Pedestal of a floor-mounted robot arm; it holds the slewing drive and lets cables in. Datum: column axis at the mounting face, front = −y, mm.
- Floor: four M12 bolts on a 200 square; two Ø6 dowels at (±70, −100).
- Top face, z 326: drive flange Ø190 with spigot Ø147.9 × 9, eight M8 on Ø170 at 25° and 68° either side of the front-back line, Ø5 dowel 85 forward.
- Drive inside: Ø139.5 down to z 244, Ø105 to z 138.
- Front cover 86 square over a hand opening: centre z 116, face y −84, four M4 on 76 square.
- Rear plate 106 × 162: centre z 110, face y 120, six M4 at x ±47.5, heights 0 and ±75.5 from centre; 84 × 140 clear behind.
- Below: sunk cover Ø208, four M4 on Ø196 at 45° to the axes; cable bridge seats at z 11, M4 at (±81, 48).
- Plan room 300 square.
- 1790 N m tilt, 395 N m twist; dry factory.
- 800 a year.

A hollow column with a foot, two windows and a connector box suits one sand casting in A356. A solid metal core could not be drawn: the neck under the top face blocks the way up, and the thick wall round the front opening the way down. A sand core can be shaken out, and it is held through both ends and both windows.

The column is Ø190 like the drive flange, with 7 mm walls. With both windows taken out of the ring, 1790 N m gives about 20 MPa. The top thickens to a rim 20 mm deep, which takes the M8 threads and the 148 H7 bore for the spigot.

The mould parts through the column's axis, and the sides have 1° of draft from there. The foot is 236 mm square. It rises from 17 mm at its front and back edges to 23 in the middle, with flat bolt seats milled at 15. Behind the front flat 9 mm of metal remain for the cover's threads. Pockets underneath seat the cable bridge.

CAD program (FreeCAD, mm):

```python
"""Base."""

import math
import FreeCAD as App
import Part
from FreeCAD import Vector

M = {4: dict(pitch=0.7, core=3.3), 8: dict(pitch=1.25, core=6.8), 12: dict(clear=13.5)}
LEAD_IN = 0.5
DOWEL_D = 5
DOWEL_HOLE = 7


def polar(r, angle):
    return r * math.cos(math.radians(angle)), r * math.sin(math.radians(angle))


def bolt_circle(d, count, first=0):
    return [polar(d / 2, first + 360 * k / count) for k in range(count)]


def mirrored_circle(d, *angles):
    return [polar(d / 2, a) for b in angles for a in (b, 180 - b, 180 + b, -b)]


def grid(dx, dy, x=0, y=0):
    return [(x + i * dx / 2, y + j * dy / 2) for i, j in ((1, 1), (-1, 1), (-1, -1), (1, -1))]


def tan(angle):
    return math.tan(math.radians(angle))


FOOT, FOOT_R, FOOT_EDGE, FOOT_CROWN, FOOT_ROUND, FOOT_FILLET = 236, 14, 17, 23, 3, 8
FLOOR_BOLTS, SEAT_H, SEAT_R = grid(200, 200), 15, 15  # four M12 on a 200 square
FOOT_DOWELS, FOOT_DOWEL_D = [(-70, -100), (70, -100)], 6
NOTCH_W, NOTCH_H = 20, 6
BOTTOM_D = 208
BOTTOM_SCREWS = bolt_circle(196, 4, 45)
COLUMN_D, COLUMN_H = 190, 326
COLUMN_WALL, COLUMN_RIM, COLUMN_BORE = 7, 20, 148
CAST_DRAFT = 1
HATCH = 86
HATCH_Z = 116
HATCH_Y = 84
HATCH_SCREWS = grid(76, 76)
HATCH_WINDOW, HATCH_WALL = 62, 9
BOX_W, BOX_H, BOX_Y, BOX_WINDOW = 112, 196, 120, (84, 140)  # connector box at the back
PLATE_Z = 110
PLATE_SCREWS = grid(95, 151) + [(-47.5, 0), (47.5, 0)]
RING_BOLTS = mirrored_circle(170, 25, 68)
RING_DOWEL = [(85, 0)]
BRIDGE_Y = 48
BRIDGE_SEAT = 11
BRIDGE_W = 16
BRIDGE_FEET = 81
BRIDGE_END = 86
BRIDGE_POCKET, BRIDGE_POCKETS = (30, BRIDGE_W + 2, 5), [(side * (BRIDGE_END - 12), -BRIDGE_Y) for side in (1, -1)]  # for its feet, seen from below
BRIDGE_SCREWS = [(side * BRIDGE_FEET, -BRIDGE_Y) for side in (1, -1)]


def bore(shape, d, low, high, at=((0, 0),)):
    return shape.cut([Part.makeCylinder(d / 2, high - low, Vector(x, y, low)) for x, y in at])


def drilled(shape, face, points, d, depth):
    """Holes into a face, whose z points out of the metal."""
    holes = [Part.makeCylinder(d / 2, depth, Vector(x, y, -depth)) for x, y in points]
    return shape.cut([hole.transformed(face.toMatrix()) for hole in holes])


def pilot_depth(size, depth):
    return depth + 2 * M[size]["pitch"]


def tapped(shape, face, points, size, depth, through=False):
    shape = drilled(shape, face, points, size, depth)
    if not through:
        shape = drilled(shape, face, points, M[size]["core"], pilot_depth(size, depth))
    return shape


def doweled(shape, face, points, d=DOWEL_D):
    shape = drilled(shape, face, points, d, DOWEL_HOLE)
    return drilled(shape, face, points, round(d - 0.2, 1), DOWEL_HOLE + 1)


def lead_in(shape, face, d):
    cone = Part.makeCone(d / 2 - LEAD_IN, d / 2 + LEAD_IN, 2 * LEAD_IN, Vector(0, 0, -2 * LEAD_IN))
    return shape.cut(cone.transformed(face.toMatrix()))


def top(z):
    return App.Placement(Vector(0, 0, z), App.Rotation())


def under(z):
    """The face that looks down at z: x stays, y turns round."""
    return App.Placement(Vector(0, 0, z), App.Rotation(Vector(1, 0, 0), 180))


def offset(face, distance):
    return face * App.Placement(Vector(0, 0, distance), App.Rotation())


def rounded(corners):
    """A closed wire through corners given as (point, radius)."""
    count = len(corners)
    starts, middles, ends = [], [], []
    for k, (p, r) in enumerate(corners):
        a = (corners[k - 1][0] - p).normalize()
        b = (corners[(k + 1) % count][0] - p).normalize()
        half = a.getAngle(b) / 2
        reach = r / math.tan(half) if r else 0
        starts.append(p + a * reach)
        ends.append(p + b * reach)
        middles.append(p + (a + b).normalize() * (r / math.sin(half) - r) if r else p)
    edges = []
    for k in range(count):
        if corners[k][1]:
            edges.append(Part.Arc(starts[k], middles[k], ends[k]).toShape())
        edges.append(Part.LineSegment(ends[k], starts[(k + 1) % count]).toShape())
    return Part.Wire(edges)


def slab(length, width, r, height, face, x=0, y=0, taper=0):
    """A block with rounded corners that stands on a face and narrows with the taper."""
    def section(inset, z):
        return rounded([(Vector(px, py, z), r - inset) for px, py in grid(length - 2 * inset, width - 2 * inset, x, y)])

    if taper:
        block = Part.makeLoft([section(0, 0), section(height * tan(taper), height)], True, True)
    else:
        block = Part.Face(section(0, 0)).extrude(Vector(0, 0, height))
    return block.transformed(face.toMatrix())


HATCH_FACE = App.Placement(Vector(0, -HATCH_Y, HATCH_Z), App.Rotation(Vector(1, 0, 0), 90))
PLATE_FACE = App.Placement(Vector(0, BOX_Y, PLATE_Z), App.Rotation(Vector(0, 1, 1), 180))
COLUMN_FACE = App.Placement(Vector(0, 0, COLUMN_H), App.Rotation(Vector(0, 0, 1), -90))


def foot_outline():
    """Its sides lean in from the parting, which runs through the column's axis."""
    half = FOOT / 2
    edge = half - half * tan(CAST_DRAFT)
    points = [(half, 0), (edge, half), (-edge, half), (-half, 0), (-edge, -half), (edge, -half)]
    return Part.Face(rounded([(Vector(x, y, 0), FOOT_R if abs(y) > 1 else 0) for x, y in points]))


def on_column(edge):
    p = edge.valueAt(edge.FirstParameter + 0.3 * (edge.LastParameter - edge.FirstParameter))
    return abs(math.hypot(p.x, p.y) - COLUMN_D / 2) < 0.1


def base_body():
    """The outside as cast."""
    half = FOOT / 2
    body = foot_outline().extrude(Vector(0, 0, FOOT_CROWN + 1))
    left, right = Vector(-FOOT, -half - 1, FOOT_EDGE), Vector(-FOOT, half + 1, FOOT_EDGE)
    crown = Part.Arc(left, Vector(-FOOT, 0, FOOT_CROWN), right).toShape()
    sides = Part.makePolygon([right, Vector(-FOOT, half + 1, -1), Vector(-FOOT, -half - 1, -1), left])
    profile = Part.Face(Part.Wire([crown] + sides.Edges))
    body = body.common(profile.extrude(Vector(2 * FOOT, 0, 0)))
    body = body.makeFillet(FOOT_ROUND, max(body.Faces, key=lambda f: f.CenterOfMass.z).Edges)
    column = Part.makeCylinder(COLUMN_D / 2, COLUMN_H - 1, Vector(0, 0, 1))
    column = column.rotated(Vector(0, 0, 0), Vector(0, 0, 1), 90)  # seam at the back, behind the connector box
    body = body.fuse(column)
    body = body.makeFillet(FOOT_FILLET, [e for e in body.Edges if on_column(e) and 5 < e.BoundBox.ZMax < 30])
    back = App.Placement(Vector(0, 60, (BOX_H + 2) / 2), App.Rotation(Vector(0, 1, 1), 180))
    return body.fuse(slab(BOX_W + 2, BOX_H - 2, 6, BOX_Y - 60, back, taper=CAST_DRAFT))


def base_room(past=1):
    """The sand core: open at both ends and through both windows."""
    inner = COLUMN_D / 2 - COLUMN_WALL
    neck = COLUMN_BORE / 2 - 2.5
    section = rounded([(Vector(x, 0, z), r) for x, z, r in (
        (0, -past, 0), (inner, -past, 0), (inner, COLUMN_H - COLUMN_RIM - 8, 5), (neck + 4, COLUMN_H - COLUMN_RIM, 0),
        (neck, COLUMN_H - COLUMN_RIM + 4, 0), (neck, COLUMN_H + past, 0), (0, COLUMN_H + past, 0))])
    room = Part.Face(section).revolve(Vector(0, 0, 0), Vector(0, 0, 1), 360)
    room = room.cut(slab(HATCH + 16, HATCH + 16, 10, 30, offset(HATCH_FACE, -HATCH_WALL)))
    room = room.fuse(slab(HATCH_WINDOW, HATCH_WINDOW, 8, 31 + past, offset(HATCH_FACE, -20), taper=CAST_DRAFT))
    return room.fuse(slab(BOX_WINDOW[0] + 2, BOX_WINDOW[1] + 2, 8, 55 + past, offset(PLATE_FACE, -55), taper=CAST_DRAFT))


def bolt_seats(z):
    return [slab(FOOT / 4, FOOT / 4, SEAT_R, FOOT_CROWN, top(z),
                 x + math.copysign(FOOT / 8 - SEAT_R, x), y + math.copysign(FOOT / 8 - SEAT_R, y)) for x, y in FLOOR_BOLTS]


base = base_body().cut(base_room())
base = base.cut(bolt_seats(SEAT_H))
base = bore(base, M[12]["clear"], 0, SEAT_H, FLOOR_BOLTS)
base = bore(base, FOOT_DOWEL_D, 0, FOOT_CROWN, FOOT_DOWELS)
base = base.cut(Part.makeBox(FOOT + 2, NOTCH_W, NOTCH_H, Vector(-FOOT / 2 - 1, -NOTCH_W / 2, 0)))
base = bore(base, BOTTOM_D + 2, 0, NOTCH_H)
base = tapped(base, under(NOTCH_H), BOTTOM_SCREWS, 4, 8)
for x, y in BRIDGE_POCKETS:
    base = base.cut(slab(*BRIDGE_POCKET, BRIDGE_SEAT, under(BRIDGE_SEAT), x, y))
base = tapped(base, under(BRIDGE_SEAT), BRIDGE_SCREWS, 4, 8)
hatch_flat = Part.makeBox(COLUMN_D, HATCH + 2, 15, Vector(-COLUMN_D / 2, -HATCH / 2 - 1, 0))
base = base.cut(hatch_flat.transformed(HATCH_FACE.toMatrix()))
base = tapped(base, HATCH_FACE, HATCH_SCREWS, 4, HATCH_WALL, through=True)
base = tapped(base, PLATE_FACE, PLATE_SCREWS, 4, 10)
base = bore(base, COLUMN_BORE, COLUMN_H - COLUMN_RIM - 2, COLUMN_H)  # H7, for the drive flange's spigot
base = lead_in(base, COLUMN_FACE, COLUMN_BORE)
base = tapped(base, COLUMN_FACE, RING_BOLTS, 8, 15)
base = doweled(base, COLUMN_FACE, RING_DOWEL)

result = base
Part.show(result)
```
